A miniature ball guide carries the coarse focus of our display microscope, and it needs an upright to stand on. Take the lead screw's axis as centre and the foot's flat deck as height zero.

The guide's rail is 12 mm wide and 120 mm long, from 38.5 to 158.5 mm up. Its back lies in the plane x = 28 mm and must be straight and parallel to the screw. It takes five M3 × 10 screws, 25 mm apart, the lowest at 48.5 mm; each reaches 6.5 mm past the rail.

The deck is 7 mm thick, with clearance holes for two M5 × 20 screws from below, at x = 36 and y = ±8. The stage's underside is at 167 mm and must not be touched.

The load is about 2.5 N, some 60 mm in front of the screw in the y direction, and up to 141 mm high. The post is in full view on a white stand and gets wiped with 70% ethanol. 200 a year.

What counts here is a straight seat and an upright that does not lean; strength is no concern. I use a plain bar of aluminium 6061-T6, 16 × 28 × 165 mm, with the rail's face and the foot milled square to each other.

The 28 mm side runs in y, the direction in which the load overhangs. The lean at the carriage's highest point is ML²/2EI = 150 × 141² / (2 × 69,000 × 29,300) = 0.7 µm, which does not matter for coarse focus.

At 165 mm the post supports the whole rail and ends 2 mm below the stage, so it cannot push on it.

The M3 threads are 8 mm deep for screws that enter 6.5 mm. The two M5 threads in the foot are 15 mm deep and take 13 mm of screw. They are 16 mm apart along the wide side, where they best resist tipping.

It is painted white to match the stand, with a two-part polyurethane that stands up to wiping with 70% ethanol. The strip under the rail, the underside of the foot and all threads are masked and stay bare, as an uneven coat there would bend the rail or tilt the post.

CAD program (build123d, mm):

```python
"""Focus post. Here the lead screw's axis is at x = 0, y = 76 and the foot's deck at z = 93."""

from build123d import *

PITCH = {2: 0.4, 2.5: 0.45, 3: 0.5, 4: 0.7, 5: 0.8, 6: 1, 9: 0.5}
CUT, FLIP = Mode.SUBTRACT, Rot(180, 0, 0)
LEFT = Rot(0, -90, 0)
DECK = 93
FOOT_WALL = 7
STAGE_Z = 260
FOCUS_Z, FOCUS_TRAVEL = 138, 86
SPINDLE = Pos(0, 76)
SLIDER_W = 30
GUIDE_H = 13
CARRIAGE_Z = 10.5
GUIDE = SPINDLE * Pos(SLIDER_W / 2 + GUIDE_H, 0, FOCUS_Z + CARRIAGE_Z + FOCUS_TRAVEL / 2)  # the middle of the rail's seat
GUIDE_SCREWS = [Pos(-3.5, 0, z) * LEFT for z in range(-50, 51, 25)]
POST, POST_TOP = (16, 28), STAGE_Z - 2
POST_SCREWS = [SPINDLE * Pos(GUIDE.position.X + POST[0] / 2, y, DECK - FOOT_WALL) * FLIP for y in (-8, 8)]


def block(xs, ys, zs, r=0, at=Pos(), mode=Mode.ADD):
    """A box with rounded upright edges; a side is a range, or a width about 0."""
    (x0, x1), (y0, y1) = (sorted(v) if isinstance(v, tuple) else (-v / 2, v / 2) for v in (xs, ys))
    with BuildSketch(Plane(at * Pos((x0 + x1) / 2, (y0 + y1) / 2, zs[0]))) as plan:
        RectangleRounded(x1 - x0, y1 - y0, r) if r else Rectangle(x1 - x0, y1 - y0)
    extrude(plan.sketch, zs[1] - zs[0], mode=mode)


def rounds(places, d, z0, z1, mode=Mode.ADD):
    with Locations(*[place * Pos(0, 0, (z0 + z1) / 2) for place in places]):
        Cylinder(d / 2, abs(z1 - z0), mode=mode)


def holes(places, d, z0, z1):
    rounds(places, d, z0, z1, CUT)


def tapped(screws, d, grip, depth):
    """Threads that begin grip below the screws' heads, drilled three pitches deeper."""
    holes(screws, d, -grip, -grip - depth)
    holes(screws, d - PITCH[d], -grip, -grip - depth - 3 * PITCH[d])


with BuildPart() as part:
    block((GUIDE.position.X, GUIDE.position.X + POST[0]), POST[1], (DECK, POST_TOP), at=SPINDLE)
    tapped([GUIDE * screw for screw in GUIDE_SCREWS], 3, 3.5, 8)
    tapped(POST_SCREWS, 5, FOOT_WALL, 15)

result = part.part
```
